The magnets of an outer-rotor motor need a ring round them that closes their field and ties them to the rotor's hub.

- Magnets: 28 blocks, 6 × 1.5 × 10 mm, bonded inside, with alternating poles. Their inner faces lie 31 mm from the axis.
- Hub: an aluminium skirt, 65.39 mm across, enters one end by 3.7 mm, up to a shoulder. The magnets overlap it by 1 mm.
- Torque at stall is 2.11 N·m, and speed reaches 4,160 rpm.
- The joint with the hub must hold from -20 to 65 °C.
- The motor may be 75 mm across at most, and this ring is its rim.
- Sweat and damp air reach the outside.
- Yearly need: 1,500.

The ring must be magnetic, so aluminium is out. S355 tube is turned, parted off and faced; at 1,500 a year a plain ring needs no tooling of its own.

The 65.3 mm bore just takes the flat magnets, whose corners reach 32.6 mm from the axis. It is also 0.09 mm smaller than the skirt. Cooling to -20 °C costs 11 × 10⁻⁶ × 65.3 × 40 = 0.03 mm of that, and ±0.015 mm on each part another 0.03 mm, so 0.03 mm is left at worst, by estimate only just enough for stall.

The wall is 1.1 mm, which gives 67.5 mm outside. At about 0.8 T in the gap it would have to carry 3 × 0.8 / 1.1 = 2.2 T, so it saturates. I accept some stray field for a light rim.

At 13 mm the ring covers the magnets and the skirt. A lead-in at one end starts the press. Black paint protects the outside; the bore stays bare for press and bond.

CAD program (CadQuery, mm):

```python
"""Rotor yoke."""

import cadquery as cq

ROTOR_D = 67.5
EDGE, LEAD_IN = 0.2, 0.3  # chamfers
YOKE_BORE = 65.3
YOKE_L = 13
YOKE_OUTSIDE = [(ROTOR_D / 2 - EDGE, 0), (ROTOR_D / 2, EDGE), (ROTOR_D / 2, YOKE_L)]
YOKE_INSIDE = [(YOKE_BORE / 2, 0), (YOKE_BORE / 2, YOKE_L - LEAD_IN), (YOKE_BORE / 2 + EDGE, YOKE_L)]

result = (
    cq.Workplane("XZ")
    .polyline(YOKE_OUTSIDE + YOKE_INSIDE[::-1])
    .close()
    .revolve(360, (0, 0), (0, 1))
)
```
